This is the elbow of a six-axis welding robot (400 a year, IP54, every kilogram counts): joint 3 turns about y through the datum, and joint 4 about a line along x at y 0, z 200. Joint 3's reducer seats at y −76 (spigot 118, sixteen M5 on 134) and its motor at y 20 (spigot 95, four M8 on 130, shaft seal 45 × 8); joint 4's reducer seats at x 253 (spigot 110, eight M5 on 100, screwed from inside), while an 83 mm guard tube, a belt cover and a 60 mm square motor centred on y −77, z 188 mount at x 84. A cover closes the motor's room at y −126, a feeder bracket takes four M8 at x −99, y ±42, z 32 and 68, two 40 mm cable seals sit at (100, −99, 123) and (132, 74, 150), the buffer that stops joint 3 behind its rear limit screws into an M10 at (−87, −76, 33), and the base's starts and stops twist the part to and fro by 840 N m in normal running.

Two crossed drives, a motor room and cable ways have to meet in one light, sealed part. I sand cast it in A356, heat treat it and mill the seats from four sides.

A ring round joint 3 and a 148 mm tube with 6 mm walls round joint 4 are joined by a web 38 thick, dished from both sides to 12. The twist is worst in the neck under the tube, about 145 × 38: 840 000 / (0.28 × 145 × 38²) = 14 MPa before any notch. The web therefore swells to 64 there, and its back ends in a throat of R12.

Joint 4's screws pull through a 14 mm wall whose back is milled flat for washers. Seven 11 mm holes in the rear wall let screws and key through, and the motor's window serves the eighth. The wall under joint 3's motor is 17 thick and holds pilot and seal.

The model, in build123d:

```python
"""Elbow housing."""

from functools import cache
from math import acos, atan2, cos, degrees, hypot, radians, sin, tan
from typing import NamedTuple
from build123d import *

ELBOW_RISE = 200
PITCH = {3: 0.5, 4: 0.7, 5: 0.8, 6: 1.0, 8: 1.25, 10: 1.5, 12: 1.75}
CLEAR = {3: 3.4, 4: 4.5, 5: 5.5, 6: 6.6, 8: 9, 10: 11, 12: 13.5}
LEAD_IN = 0.5
FIT, WIDE_FIT = 0.04, 0.1  # what comes off a spigot that enters an H7 seat, and off a reducer's pilot
MARK = 4  # width of the zero marks
X, Y, Z = Vector(1, 0, 0), Vector(0, 1, 0), Vector(0, 0, 1)


def polar(r, angle):
    return r * cos(radians(angle)), r * sin(radians(angle))


def ring(pcd, count, start=0):
    return [polar(pcd / 2, start + 360 * k / count) for k in range(count)]


def corners(a, b):
    return [(a, b), (-a, b), (-a, -b), (a, -b)]


def shifted(points, u, v):
    return [(p[0] + u, p[1] + v, *p[2:]) for p in points]


class Dowel(NamedTuple):
    """A diamond pin that clocks a face; half of it lies on each side. Its head has the same play as the pilot beside it."""
    d: float
    length: float
    at: tuple
    play: float = FIT


class Cycloid(NamedTuple):
    """A two-stage cycloidal reducer. Heights count from its output face toward the motor."""
    carrier: float
    case: float
    flange: float
    pilot: float
    flange_from: float
    flange_to: float
    length: float
    case_holes: list
    case_screw: int
    output_holes: list
    output_screw: int
    planets: list
    hub: float  # of the input gear, where the lip seal runs
    seal: float
    motor_at: float
    ratio: int
    output_dowel: Dowel
    case_dowel: Dowel


class Servo(NamedTuple):
    """A housed AC servo. Its flange face is at z = 0 and its shaft points down."""
    frame: float
    flange: float
    stator: float  # where the stator, the brake and the encoder end
    brake: float
    length: float
    pilot: float
    pilot_height: float
    pcd: float
    screw: int
    shaft: float
    shaft_length: float
    key: float
    end_screw: int
    plug_at: float


class StrainWave(NamedTuple):
    """A hollow strain wave unit. Heights count from the circular spline's face, which has tapped holes, toward the diaphragm of the flexspline, whose flange has through holes."""
    output: float
    wave: float
    bore: float
    flange: float
    body: float
    flange_from: float
    flange_to: float
    length: float
    output_holes: list
    flange_holes: list
    wave_holes: list
    ratio: int
    output_dowel: Dowel
    case_dowel: Dowel


CLUSTERS = [polar(r, a + b) for a in (60, 180, 300) for r, b in ((70, -17), (70, 0), (70, 17), (49.5, 0))]
ROWS = [(s * u, v) for s in (1, -1) for u, v in ((31, -20), (34, 0), (31, 20))]
RV110 = Cycloid(168, 192, 250, 182, 55, 75, 95, ring(226, 12), 8, CLUSTERS, 12, ring(84, 3), 40, 55, 121, 111, Dowel(10, 24, polar(70, 28)), Dowel(8, 24, polar(113, -45), WIDE_FIT))
RV25 = Cycloid(100, 120, 148, 118, 27, 45, 63, ring(134, 16, 11.25), 5, ROWS, 10, ring(52, 2, 90), 32, 45, 141, 121, Dowel(8, 20, polar(41, 58)), Dowel(5, 20, polar(67, 0), WIDE_FIT))
SERVO110 = Servo(110, 12, 116, 160, 184, 95, 5, 130, 8, 19, 50, 6, 5, 74)
SW32 = StrainWave(110, 65, 55, 136, 116, 4, 30, 36, ring(100, 8), ring(125, 8), ring(72, 6), 50, Dowel(5, 12, polar(50, 22.5)), Dowel(5, 12, polar(62.5, 22.5)))
J3_MOTOR_WALL, MOTOR_THREAD = 17, 15  # the elbow's wall under its motor, and the depth of the blind threads for the motors of J1 to J3
J3_MARK_X = 10
J3_OUTPUT_Y, RING_R, WEB_R, WEB_HALF = -121, 80, 98, 20
J4_R, J4_REAR, J4_FRONT, J4_WALL = 74, 84, 255, 6
HAUNCH_AT, HAUNCH_HALF, HAUNCH_TOP, HAUNCH_FOOT, THROAT_AT, THROAT_R = (90, 120), 32, 44, 130, (J4_REAR + 2, 105), 12
J4_UNIT_X, J4_SCREW_X, J4_WALL_BORE, J4_BACK_FACE = J4_FRONT - 2, 239, 88, 113  # the reducer's seat, and the milled face behind it on which its screws bear
DOME_AT = (152, 184)
DOME_SIZE = (136, 154)
DOME_CORNER = 42
DOME_SEAM = -126
DOME_NOTCHES = shifted([(63, 28, 0), (63, -28, 0), (-63, 30, 180), (18, 72, 90), (-28, 72, 90), (18, -72, 270)], *DOME_AT)
DOME_SCREWS = [p[:2] for p in DOME_NOTCHES]
J4_MOTOR_AT = (-77, 188)  # y, z
J4_WINDOW, WINDOW_R, WINDOW_STOCK = (-32.5, 32.5, -33, 31.5), 5.5, 2.5  # the belt motors' windows are milled, and leave 1 or more at the ends of their travel
HARNESS_ENTRY, J3_LEADS_AT, PRESS_SEAL, GREASE_Y = (100, -99, 123), (132, 150), (40, 14), -8  # each hole passes a motor's plug
J3_EAR_AT, J3_BUFFER_AT = (85, 4), (-87, 33)
J4_GAUGE_R, J4_LUG_R = 81, 87  # at zero a pin of 4 passes through the lug on this housing and the one on the forearm that joint 4 turns
GUARD_D = 83
GUARD_COLLAR = (86, 2)
J4_PLATE_SCREWS = [(16, 43), (16, -38)]
BELT_COVER_R = 76
BELT_LOBE_R = 48
BELT_COVER_SCREWS = shifted([polar(70, a) for a in (22.5, 112.5, 247.5, 337.5)], 0, ELBOW_RISE) + shifted([(-42, 0)], *J4_MOTOR_AT)
TOP_PADS, TOP_PAD_Z = (120, 192), 279
FEEDER_PAD_X, FEEDER_SCREWS = -99, shifted(corners(42, 18), 0, 50)
WINDOW_DEPTH = 16
SHELF = 6
SHELF_TOP = 91


def at_x(x):
    """Points on it are (y, z)."""
    return Plane((x, 0, 0), x_dir=Y, z_dir=X)


def at_y(y):
    """Points on it are (x, z)."""
    return Plane((0, y, 0), x_dir=X, z_dir=-Y)


def at_z(z):
    return Plane.XY.offset(z)


def on(plane, points):
    return [plane.from_local_coords((u, v, 0)) for u, v in points]


def outline(plane, points):
    """A closed sketch through points (u, v); (u, v, r) rounds that corner."""
    turns = []
    for before, p, after in zip(points[-1:] + points[:-1], points, points[1:] + points[:1]):
        here = Vector(p[0], p[1])
        a, b = (Vector(before[0], before[1]) - here).normalized(), (Vector(after[0], after[1]) - here).normalized()
        r, half = p[2] if len(p) > 2 else 0, acos(max(-1, min(1, a.dot(b)))) / 2
        turns.append([here + a * (r / tan(half)), here + (a + b).normalized() * (r / sin(half) - r), here + b * (r / tan(half))] if r else [here])
    edges = []
    for turn, following in zip(turns, turns[1:] + turns[:1]):
        if len(turn) > 1:
            edges.append(Edge.make_three_point_arc(*turn))
        if (following[0] - turn[-1]).length > 1e-6:
            edges.append(Edge.make_line(turn[-1], following[0]))
    return plane * Face(Wire(edges))


def panel(plane, width, height, r=0, at=(0, 0)):
    return outline(plane, [(u + at[0], v + at[1], r) for u, v in corners(width / 2, height / 2)])


def span(plane, u0, u1, v0, v1, r=0):
    return outline(plane, [(u1, v1, r), (u0, v1, r), (u0, v0, r), (u1, v0, r)])


def window(plane, edges, at, stock=0):
    """A motor's window, as milled or, with stock, as cast."""
    u0, u1, v0, v1 = edges
    return span(plane, at[0] + u0 + stock, at[0] + u1 - stock, at[1] + v0 + stock, at[1] + v1 - stock, WINDOW_R)


def disc(plane, d, at=(0, 0), bore=0):
    circles = [Wire.make_circle(size / 2, Plane((*at, 0))) for size in (d, bore) if size]
    return plane * Face(circles[0], circles[1:])


def lobes(plane, a, ra, b, rb):
    """Two circles and their tangents: a belt's line, or a slot."""
    way, wrap = degrees(atan2(b[1] - a[1], b[0] - a[0])), degrees(acos((ra - rb) / hypot(b[0] - a[0], b[1] - a[1])))
    first = [Vector(*a) + Vector(*polar(ra, way + t)) for t in (wrap, 180, -wrap)]
    second = [Vector(*b) + Vector(*polar(rb, way + t)) for t in (-wrap, 0, wrap)]
    return plane * Face(Wire([Edge.make_three_point_arc(*first), Edge.make_line(first[2], second[0]), Edge.make_three_point_arc(*second), Edge.make_line(second[2], first[0])]))


def turned(points, plane=Plane.XY):
    """Half section of a round piece about the plane's normal: points (diameter, height) or (diameter, height, radius)."""
    return outline(Plane(plane.origin, x_dir=plane.x_dir, z_dir=-plane.y_dir), [(p[0] / 2, *p[1:]) for p in points])


def rounded(face, amount, way, r, ends=(0, 1)):
    """An extrusion with the edges of its start (0) and end (1) rounded."""
    solid = Solid.extrude(face, way * amount)
    levels = [face.center().dot(way) + amount * end for end in ends]
    return solid.fillet(r, [e for e in solid.edges() if any(all(abs((e @ t).dot(way) - level) < 1e-4 for t in (0, 0.4, 1)) for level in levels)])


class Holes(NamedTuple):
    """Like holes that start at spots and go along way. head: a counterbore (diameter, height) above the spot."""
    kind: str  # drilled, reamed, bored (flat floor), seat (H7, with a lead-in), dowel (reamed, blind), tapped (blind) or threaded (through)
    spots: list
    way: Vector
    d: float
    depth: float
    head: tuple = ()
    cored: float = 0  # what the casting or an earlier hole leaves open
    sink: float = 0  # diameter of a countersink of 90 degrees

    @property
    def drill_depth(self):
        return self.depth + 3 * PITCH[self.d] if self.kind == "tapped" else self.depth + (self.kind == "dowel")

    @property
    def lead_in(self):
        """The large seats take O-rings."""
        return 2 * LEAD_IN if RV25.pilot <= self.d <= RV110.pilot else LEAD_IN

    def section(self):
        d, depth = self.d, self.depth
        top = [(0, -self.head[1]), (self.head[0], -self.head[1]), (self.head[0], 0), (d, 0)] if self.head else [(0, 0), (d, 0)]
        if self.kind == "seat":
            top = [(0, 0), (d + 2 * self.lead_in, 0), (d, self.lead_in)]
        if self.sink:
            top = [(0, 0), (self.sink, 0), (d, (self.sink - d) / 2)]
        if self.kind in ("tapped", "dowel"):
            core = d - (PITCH[d] if self.kind == "tapped" else 0.2)
            return top + [(d, depth), (core, depth), (core, self.drill_depth), (0, self.drill_depth + core / 2 * tan(radians(20)))]
        return top + [(d, depth), (0, depth)]

    def seats(self, lift=0):
        """Where the screws stand: the head on the spot, or lift above it."""
        return [Location(Plane(p - self.way * lift, z_dir=-self.way)) for p in self.spots]

    def threads(self):
        return [{"male": False, "d": self.d, "pitch": PITCH[self.d], "from": list(p), "to": list(p + self.way * self.depth)} for p in self.spots]


def drill(*groups):
    for holes in groups:
        tool = Solid.revolve(turned(holes.section()), 360, Axis.Z)
        add([tool.moved(Location(Plane(p, z_dir=holes.way))) for p in holes.spots], mode=Mode.SUBTRACT)


def dowel_hole(plane, dowel, way):
    return Holes("dowel", on(plane, [dowel.at]), way, dowel.d, dowel.length / 2 + 0.5)


class Mark(NamedTuple):
    """A slot from a to b, milled along way. At an axis's zero it lines up with its partner, and a flat gauge enters both."""
    a: Vector
    b: Vector
    way: Vector
    depth: float


def engrave(*marks):
    for a, b, way, depth in marks:
        extrude(lobes(Plane(a, x_dir=b - a, z_dir=way), (0, 0), MARK / 2, ((b - a).length, 0), MARK / 2), depth, way, mode=Mode.SUBTRACT)


def case_seat(rv, plane, end):
    """The seat, the threads and the dowel hole for a reducer's case. plane: the output face, looking at the motor; end: the height at which the seat ends."""
    shoulder = plane.offset(rv.flange_to)
    return [Holes("seat", [shoulder.origin], plane.z_dir, rv.pilot, end - rv.flange_to, cored=rv.pilot - 6), Holes("tapped", on(shoulder, rv.case_holes), plane.z_dir, rv.case_screw, 2 * rv.case_screw + 1),
            dowel_hole(shoulder, rv.case_dowel, plane.z_dir)]


def motor_seat(rv, servo, plane, wall):
    """The motor's pilot and threads, the seat of the lip seal, and the hole for the input gear through the rest of the wall."""
    face, floor, way = plane.offset(rv.motor_at), plane.offset(rv.motor_at - servo.pilot_height - 1), -plane.z_dir
    return [Holes("seat", [face.origin], way, servo.pilot, servo.pilot_height + 1, cored=rv.hub), Holes("seat", [floor.origin], way, rv.seal, 8, cored=rv.hub),
            Holes("bored", [floor.offset(-8).origin], way, rv.hub + 6, wall - servo.pilot_height - 8, cored=rv.hub), Holes("tapped", on(face, ring(servo.pcd, 4, 45)), way, servo.screw, MOTOR_THREAD)]


def normal(plane):
    return Axis(plane.origin, plane.z_dir)


J3_FACE = Plane((0, J3_OUTPUT_Y, 0), x_dir=X, z_dir=Y)
J4_AXIS = Plane((0, 0, ELBOW_RISE), x_dir=Y, z_dir=X)
ALONG_Y = Plane((0, 0, 0), x_dir=X, z_dir=Y)
J4_CENTRE, J3_MOUTH = (0, ELBOW_RISE), J3_OUTPUT_Y + RV25.flange_to
J4_FACE = J4_AXIS.offset(J4_UNIT_X)
J3_BUFFER_THREAD = Holes("tapped", on(at_y(J3_MOUTH), [J3_BUFFER_AT]), Y, 10, 15.5)
ELBOW_MARK = Mark(*on(at_y(J3_MOUTH), [(J3_MARK_X, -RING_R - 3), (J3_MARK_X, -RV25.flange / 2)]), Y, 5)
J4_FIXING = Holes("drilled", on(J4_AXIS.offset(J4_SCREW_X), SW32.output_holes), X, CLEAR[5], J4_UNIT_X - J4_SCREW_X)
ELBOW_PLUG = Holes("threaded", [Vector(-78, GREASE_Y, 0)], X, 10, 26, (16, 20))  # grease port
ENTRY = Plane(HARNESS_ENTRY, x_dir=Y, z_dir=(1, 0, 1))
ELBOW_HOLES = case_seat(RV25, J3_FACE, RV25.length + 2) + motor_seat(RV25, SERVO110, J3_FACE, J3_MOTOR_WALL) + [
    Holes("seat", on(at_x(J4_FRONT), [J4_CENTRE]), -X, SW32.output, J4_FRONT - J4_UNIT_X, cored=J4_WALL_BORE - 6),
    Holes("bored", [J4_FACE.origin], -X, J4_WALL_BORE, J4_FIXING.depth + 3, cored=J4_WALL_BORE - 6),
    J4_FIXING._replace(spots=on(J4_FACE, SW32.output_holes), way=-X, depth=J4_FIXING.depth + 2.5), dowel_hole(J4_FACE, SW32.output_dowel, -X),
    Holes("reamed", [Vector(J4_FRONT, 0, ELBOW_RISE - J4_GAUGE_R)], -X, MARK, 9),
    Holes("bored", on(at_x(J4_REAR), [J4_CENTRE]), X, GUARD_COLLAR[0] + 0.5, GUARD_COLLAR[1], cored=GUARD_D - 6),
    Holes("seat", on(at_x(J4_REAR + GUARD_COLLAR[1]), [J4_CENTRE]), X, GUARD_D, 14 - GUARD_COLLAR[1], cored=GUARD_D - 6),
    Holes("drilled", on(J4_AXIS.offset(J4_REAR), [p for p in SW32.output_holes if p[0] > -40]), X, 11, 14),  # the J4 screws and their key pass through these and the motor's window
    Holes("tapped", on(at_x(J4_REAR), BELT_COVER_SCREWS), X, 4, 8),
    Holes("tapped", on(at_x(J4_REAR), shifted(J4_PLATE_SCREWS, *J4_MOTOR_AT)), X, 5, 13.5),
    Holes("tapped", on(at_y(DOME_SEAM), DOME_SCREWS), Y, 4, 9),
    Holes("threaded", on(at_x(FEEDER_PAD_X), FEEDER_SCREWS), X, 8, 18),
    Holes("tapped", on(at_z(TOP_PAD_Z), [(x, y) for x in TOP_PADS for y in (-32, 32)]), -Z, 5, 6),
    Holes("threaded", on(at_y(J3_MOUTH), [J3_EAR_AT]), Y, 8, 16), J3_BUFFER_THREAD,
    ELBOW_PLUG,
]
FAR_EXIT = Plane((J3_LEADS_AT[0], J4_R, J3_LEADS_AT[1]), x_dir=X, z_dir=-Y)
SEAL_BORES = [Holes("bored", [plane.offset(-lead_in).origin], plane.z_dir, PRESS_SEAL[0], depth, cored=PRESS_SEAL[0] - 5) for plane, lead_in, depth in ((ENTRY, 7, 24), (FAR_EXIT, 1, 20))]


def belt_case(x, inset=0):
    return lobes(at_x(x), J4_CENTRE, BELT_COVER_R - inset, J4_MOTOR_AT, BELT_LOBE_R - inset)


def web_pocket(side):
    """A three-cornered dish in the web, blended into its floor."""
    with BuildPart() as pocket:
        loft([outline(at_y(side * WEB_HALF), [(103, -12, 16), (210, 108, 16), (93, 108, 16)]), outline(at_y(side * 6), [(112, 18, 9), (182, 96, 9), (104, 96, 9)])])
        fillet([e for e in pocket.edges() if abs(e.center().Y - side * 6) < 0.01], 7)
    return pocket.part


@cache
def elbow_casting():
    mouth, inner = J3_MOUTH, 2 * (J4_R - J4_WALL)
    web = [(40, -88), (66, -73), (244, 126), (244, 160), (J4_REAR + 6, 160), (J4_REAR + 6, 121), (14, 121), (-72, 66)]
    haunch = Plane((HAUNCH_AT[0], 0, HAUNCH_AT[1]), x_dir=Z, z_dir=Y)
    with BuildPart() as housing:
        revolve(turned([(0, J4_REAR), (2 * J4_R, J4_REAR), (2 * J4_R, J4_FRONT), (0, J4_FRONT)], J4_AXIS), normal(J4_AXIS))
        extrude(panel(at_y(DOME_SEAM), *DOME_SIZE, DOME_CORNER, DOME_AT), -DOME_SEAM, Y)
        fillet([e for e in housing.edges(Select.NEW) if e.center().X > DOME_AT[0] + 30 and e.center().Y < -20], 14)
    with BuildPart() as part:
        # J3 ring, and the web that rises from it
        revolve(turned([(0, mouth), (2 * RING_R, mouth, 2), (2 * RING_R, -34, 22), (2 * WEB_R, -WEB_HALF + 2, 4), (2 * WEB_R, WEB_HALF, 3), (0, WEB_HALF)], ALONG_Y), Axis.Y)
        add(rounded(outline(at_y(1 - WEB_HALF), web), 2 * WEB_HALF - 2, Y, 4))
        add([web_pocket(side) for side in (-1, 1)], mode=Mode.SUBTRACT)
        revolve(turned([(0, -HAUNCH_HALF), (HAUNCH_TOP, -HAUNCH_HALF, 20), (HAUNCH_FOOT, -5), (HAUNCH_FOOT, 5), (HAUNCH_TOP, HAUNCH_HALF, 20), (0, HAUNCH_HALF)], haunch), normal(haunch))
        extrude(outline(at_y(0), [(0, ELBOW_RISE - J4_R), (*THROAT_AT, THROAT_R), (THROAT_AT[0], ELBOW_RISE), (0, ELBOW_RISE)]), HAUNCH_HALF + 1, both=True, mode=Mode.SUBTRACT)
        for ear, thickness in ((J3_EAR_AT, 16), (J3_BUFFER_AT, 26)):
            extrude(lobes(at_y(mouth), ear, 11, (0.7 * ear[0], 0.7 * ear[1]), 26), thickness, Y)
        # J4 housing with the motor's box and the belt's wall
        add(housing.part)
        extrude(belt_case(J4_REAR), 14, X)
        for x in TOP_PADS:
            extrude(span(at_z(TOP_PAD_Z), x - 8, x + 8, -41, 41, 3), 24, -Z)
        extrude(lobes(at_x(158), (56, 254), 14, (45, 240), 16), 42, X)
        extrude(span(at_x(J4_FRONT), -10, 10, ELBOW_RISE - J4_LUG_R, ELBOW_RISE - J4_R + 4, 3), 9, -X)
        # Boss of the far press seal
        add(rounded(disc(FAR_EXIT, PRESS_SEAL[0] + 12), J4_R - 10, -Y, 2, [0]))
        # Pad for the feeder's bracket
        extrude(span(at_x(FEEDER_PAD_X), -58, 58, 18, SHELF_TOP - SHELF - 1, 6), 18, X)
        extrude(outline(at_y(-16), [(FEEDER_PAD_X + 4, 20), (FEEDER_PAD_X + 4, 82), (-40, 86), (-40, 20)]), 32, Y)
        # Hollows
        revolve(turned([(0, mouth - 1), (RV25.pilot - 6, mouth - 1), (RV25.pilot - 6, WEB_HALF - J3_MOTOR_WALL, 4), (RV25.hub, WEB_HALF - J3_MOTOR_WALL), (RV25.hub, WEB_HALF + 1), (0, WEB_HALF + 1)], ALONG_Y), Axis.Y, mode=Mode.SUBTRACT)
        revolve(turned([(0, J4_REAR - 1), (GUARD_D - 6, J4_REAR - 1), (GUARD_D - 6, J4_REAR + 14), (inner, J4_REAR + 14), (inner, J4_SCREW_X - 2.5, 4), (J4_WALL_BORE - 6, J4_SCREW_X - 2.5), (J4_WALL_BORE - 6, J4_FRONT + 1), (0, J4_FRONT + 1)], J4_AXIS), normal(J4_AXIS), mode=Mode.SUBTRACT)
        extrude(span(at_y(DOME_SEAM - 1), J4_REAR + 14, 208, 119, 249, 30), 110, Y, mode=Mode.SUBTRACT)
        extrude(window(at_x(J4_REAR - 1), J4_WINDOW, J4_MOTOR_AT, WINDOW_STOCK), 50, X, mode=Mode.SUBTRACT)
        extrude(disc(ENTRY, PRESS_SEAL[0] - 5), 22, both=True, mode=Mode.SUBTRACT)
        extrude(disc(FAR_EXIT, PRESS_SEAL[0] - 5), J4_R, mode=Mode.SUBTRACT)
    return part.part


with BuildPart() as part:
    add(elbow_casting())
    drill(*ELBOW_HOLES, *SEAL_BORES)
    extrude(disc(J4_AXIS.offset(J4_SCREW_X), J4_BACK_FACE), 3, -X, mode=Mode.SUBTRACT)
    extrude(window(at_x(J4_REAR), J4_WINDOW, J4_MOTOR_AT), WINDOW_DEPTH, X, mode=Mode.SUBTRACT)
    engrave(ELBOW_MARK)

result = part.part
```
